- Closes a drone's battery pack for good, and latches the pack into the body.
- Datum: the tray's rim plane, on the centre line at the tail end.
- Tray: 22.9 × 41.5 mm outside, ABS walls of 1.05 mm.
- A roof in the body lies 1.25 mm above the rim. It is open in a slot 9.4 mm wide over the last 11.2 mm before the tail.
- Catch: a wall of the body whose inner face is 2.5 mm ahead of the tail. Its lower edge is 3.5 mm above the rim, over a notch 9.4 mm wide. Behind it is a recess 10 mm wide, open upward and to the rear.
- The pack slides straight in toward the nose and must latch by itself. One finger releases it.
- In a bump the pack, about 12 g, pulls on the latch with 1.2 N.
- Used at every flight; 200,000 needed yearly.

Making the latch part of the lid saves a spring and a loose piece. It is moulded in ABS like the tray, so the two can be welded ultrasonically. Six small blocks under the plate locate it inside the walls. If plate and rim met flat, nothing would start the melt, and the weld would be patchy. So the plate has a pointed ridge underneath, 0.3 mm high and 0.35 mm wide, along the middle of the rim. It is left out for 6 mm in the middle of the front wall, where the battery plug passes, and for 10 mm in the middle of the tail wall, where the tongue keeps the welding horn off the plate. There the plate only lies on the wall.

The plate is 1.05 mm thick and leaves 0.2 mm under the roof. From a post on it a tongue 8.6 mm wide runs 12.8 mm back, ending in a ridged ledge 3.2 mm behind the tail for the finger. The tongue tapers from 1.35 to 0.95 mm, which spreads the bending.

Its sloped barb stands 0.6 mm above the catch's edge. Pressed 7.5° down, it drops 6.9 × tan 7.5° = 0.9 mm and comes free. The gap below grows from 1 to 1.4 mm to allow this; a slide in the mould forms it.

As a plain cantilever the root would strain 1.5 × 0.6 × 1.35 / 6.9² = 2.6%. Taper and post lower that, but latch life must be tested.

The part in build123d (millimetres):

```python
"""Battery lid, in the craft's coordinates: the nose points to -y, and +x is the craft's left.

The brief's datum lies at x = 0, y = 32.9, z = 19.25.
"""

from functools import cache
from build123d import *

WALL = 1.1
BODY = [(11, -35.5), (15.7, -29.5), (16.2, -8.5), (14, -2.5), (14, 4), (16.6, 13), (15.3, 30.7), (12.3, 32.9)]
TAIL = BODY[-1][1]
LATCH_BAY_Y = 31.5
CELL = (20, 31.5, 7.5)
PACK_WALL, SWELL = 1.05, 0.75
WELD_W, WELD_H = 0.35, 0.3                     # the ridge under the plate that starts the weld
PLUG_GAP, HORN_GAP = 6, 10                     # it is left out over the plug, and under the tongue, where the welding horn can't press
BAY_FLOOR = 9.9
CASE_W, CASE_FRONT, CASE_LOW, CASE_NOSE = 22.9, -8.6, BAY_FLOOR + 0.05, 0.8
CASE_TOP = CASE_LOW + PACK_WALL + CELL[2] + SWELL
LID_TOP = CASE_TOP + PACK_WALL
LATCH_W, LATCH_TOP = 8.6, 26.2
LATCH_POST, LATCH_ROOT, LATCH_END = 21.9, 23.3, TAIL + 3.2     # the tongue stands over the closed lid, and ends in a ledge for the finger
LATCH_GAP = (1, 1.4)
LATCH_T = 1.35
TONGUE_TOP = LID_TOP + LATCH_GAP[0] + LATCH_T
LINTEL, BARB = TONGUE_TOP + 0.1, 0.6
LATCH_FACE = LATCH_BAY_Y - WALL - 0.2


def both_sides(half):
    """The whole outline, anticlockwise, from its left half."""
    return [*half, *[(-x, y) for x, y in reversed(half)]]


def pairs(points):
    return [(side * x, y) for x, y in points for side in (1, -1)]


def rectangle(x0, x1, y0, y1):
    return [(x0, y0), (x1, y0), (x1, y1), (x0, y1)]


def set_in(points, by):
    """An anticlockwise polygon with every side moved inward."""
    corners = [Vector(*p) for p in points]
    normals = [Vector(0, 0, 1).cross((b - a).normalized()) for a, b in zip(corners, corners[1:] + corners[:1])]
    return [p + (m + n) * (by / (1 + m.dot(n))) for p, m, n in zip(corners, normals[-1:] + normals[:-1], normals)]


def prism(points, *levels):
    """A drafted prism on a polygon. Each level is a height, and how far the sides stand in there."""
    with BuildPart() as body:
        for z, by in levels:
            with BuildSketch(Plane.XY.offset(z)):
                Polygon(*set_in(points, by), align=None)
        loft(ruled=True)
    return body.part


def both_hands(shape):
    return [shape, shape.mirror(Plane.YZ)]


def case_outline():
    return both_sides([(CASE_W / 2 - CASE_NOSE, CASE_FRONT), (CASE_W / 2, CASE_FRONT + 2 * CASE_NOSE), (CASE_W / 2, TAIL)])


def latch_gap(half):
    """The room under the latch's tongue, which opens toward the tail."""
    low, (first, last) = LID_TOP, LATCH_GAP
    with BuildPart() as gap:
        with BuildSketch(Plane.YZ):
            Polygon((LATCH_ROOT, low + 0.2), (LATCH_ROOT + 0.2, low), (TAIL + 20, low), (TAIL + 20, low + last + 0.3), (TAIL, low + last),
                    (LATCH_ROOT + 0.3, low + first), (LATCH_ROOT, low + first - 0.3), align=None)
        extrude(amount=half, both=True)
    return gap.part


def weld_ridge():
    """A pointed ridge along the middle of the tray's rim, drawn as moulded; the weld melts it flat."""
    middle = PACK_WALL / 2
    with BuildPart() as ridge:
        for side, mode in ((-1, Mode.ADD), (1, Mode.SUBTRACT)):
            add(prism(case_outline(), (CASE_TOP - WELD_H, middle + side * 0.02), (CASE_TOP, middle + side * WELD_W / 2)), mode=mode)
        for y, gap in ((CASE_FRONT, PLUG_GAP), (TAIL, HORN_GAP)):
            add(prism(rectangle(-gap / 2, gap / 2, y - 1, y + 1), (CASE_TOP - 1, 0), (CASE_TOP + 1, 0)), mode=Mode.SUBTRACT)
    return ridge.part


@cache
def make_battery_lid():
    half, rim = LATCH_W / 2, CASE_W / 2 - PACK_WALL - 0.05
    with BuildPart() as lid:
        add(prism(case_outline(), (CASE_TOP, 0), (LID_TOP - 0.35, 0.02), (LID_TOP, 0.35)))
        add(prism(rectangle(-half, half, LATCH_POST, TAIL - 0.4), (LID_TOP - 0.1, 0), (TONGUE_TOP, 0.03)))
        add(prism(rectangle(-half + 0.03, half - 0.03, TAIL - 1, LATCH_END), (LID_TOP + LATCH_GAP[1] - 0.1, 0), (TONGUE_TOP, 0)))
        add(latch_gap(half + 0.1), mode=Mode.SUBTRACT)
        with BuildSketch(Plane.YZ):                                                  # barb with its lead-in
            Polygon((LATCH_FACE - 2, TONGUE_TOP), (LATCH_FACE, TONGUE_TOP), (LATCH_FACE, LINTEL + BARB), (LATCH_FACE - 0.4, LINTEL + BARB), align=None)
        extrude(amount=half - 1.5, both=True)
        add(prism(rectangle(0.03 - half, half - 0.03, TAIL - 1.2, TAIL), (TONGUE_TOP, 0), (LATCH_TOP - 0.6, 0.05)))       # upright tab
        with Locations(*pairs([(half - 0.76, TAIL - 0.6)])):
            add(prism(rectangle(-0.68, 0.68, -0.55, 0.55), (LATCH_TOP - 0.6, 0), (LATCH_TOP, 0.1)))
        add(prism(rectangle(0.03 - half, half - 0.03, LATCH_END - 1.2, LATCH_END), (TONGUE_TOP, 0), (TONGUE_TOP + 0.8, 0.15)))       # ridge on the ledge
        # corner blocks that locate it in the case
        for y0 in (CASE_FRONT + PACK_WALL + 1.2, TAIL - PACK_WALL - 1.5):
            add(both_hands(prism(rectangle(rim - 1.45, rim, y0, y0 + 1.45), (CASE_TOP - 1, 0.2), (CASE_TOP - 0.7, 0.02), (CASE_TOP, 0))))
        add(both_hands(prism(rectangle(5, 6.5, CASE_FRONT + PACK_WALL + 0.05, CASE_FRONT + PACK_WALL + 1.1), (CASE_TOP - 1, 0.2), (CASE_TOP - 0.7, 0.02), (CASE_TOP, 0))))
        add(weld_ridge())
    return lid.part


result = make_battery_lid()
```
